A sprung front axle carrier needs one upright part that takes the steering spring's pull and also ends the swing at both locks. It stands 70 mm from the steering axis, welded into the carrier's 8 mm top plate, which lies between 203 and 211 mm above the floor. It rises through a curved slot in the fixed deck, 256 to 262 mm up; the slot will be cut to suit. The spring's hook, of 4.5 mm wire, pulls level at 290 mm with up to 520 N. If the guide arm snags at full drive, the slot's end pushes on the part with 7.4 kN. The vehicle works indoors, and 400 are made a year.

The snag decides the diameter. The deck pushes 48 mm above the carrier's plate, so 7,400 × 48 = 355 N m bends the pin there. At 25 mm diameter that is 231 MPa, which S355 stands; at 20 mm it would be about 450 MPa and the pin would bend for good.

Above the deck only the spring acts, so the pin tapers to 16 mm. At the foot of that neck the hook's 520 N on 22 mm gives 28 MPa. A groove 6 mm wide and 2 mm deep holds the wire at 290 mm, and the pin ends 16 mm above it. All of this is round, so it is turned from weldable bar in one piece, 103 mm long, then welded and powder coated with the carrier.

The model, in build123d:

```python
"""Steering pin."""

import math
from build123d import *

DECK_TOP = 262
STEER_PIN_D = 25
HOOK_D = 16
SPRING_Z = 290
CARRIER_TOP = 203


def outline(corners):
    """A face from its corners (u, v), or (u, v, radius) where one is rounded."""
    spots, ends, edges = [Vector(*c[:2]) for c in corners], [], []
    for k, (corner, p) in enumerate(zip(corners, spots)):
        back, on = (spots[k - 1] - p).normalized(), (spots[(k + 1) % len(spots)] - p).normalized()
        radius, half = corner[2] if len(corner) > 2 else 0, math.radians(back.get_angle(on)) / 2
        ends.append((p + back * radius / math.tan(half), p + on * radius / math.tan(half)))
        if radius:
            edges.append(Edge.make_three_point_arc(ends[-1][0], p + (back + on).normalized() * radius * (1 / math.sin(half) - 1), ends[-1][1]))
    edges += [Edge.make_line(a[1], b[0]) for a, b in zip(ends, ends[1:] + ends[:1]) if (a[1] - b[0]).length > 1e-6]
    return Face(Wire.combine(edges)[0])


def turned(profile, mode=Mode.ADD):
    """Revolves corners (radius, z) about Z."""
    revolve(outline(profile).moved(Plane.XZ.location), Axis.Z, mode=mode)


def hook_groove(top):
    """The top of a post, with the groove in which the spring's hook lies."""
    r = HOOK_D / 2
    return [(r, SPRING_Z - 3), (r - 2, SPRING_Z - 3), (r - 2, SPRING_Z + 3), (r, SPRING_Z + 3), (r, top - 1), (r - 1, top), (0, top)]


r = STEER_PIN_D / 2
with BuildPart() as pin:
    turned([(0, CARRIER_TOP), (r - 1, CARRIER_TOP), (r, CARRIER_TOP + 1), (r, DECK_TOP + 2), (HOOK_D / 2, DECK_TOP + 6), *hook_groove(SPRING_Z + 16)])

result = pin.part
```
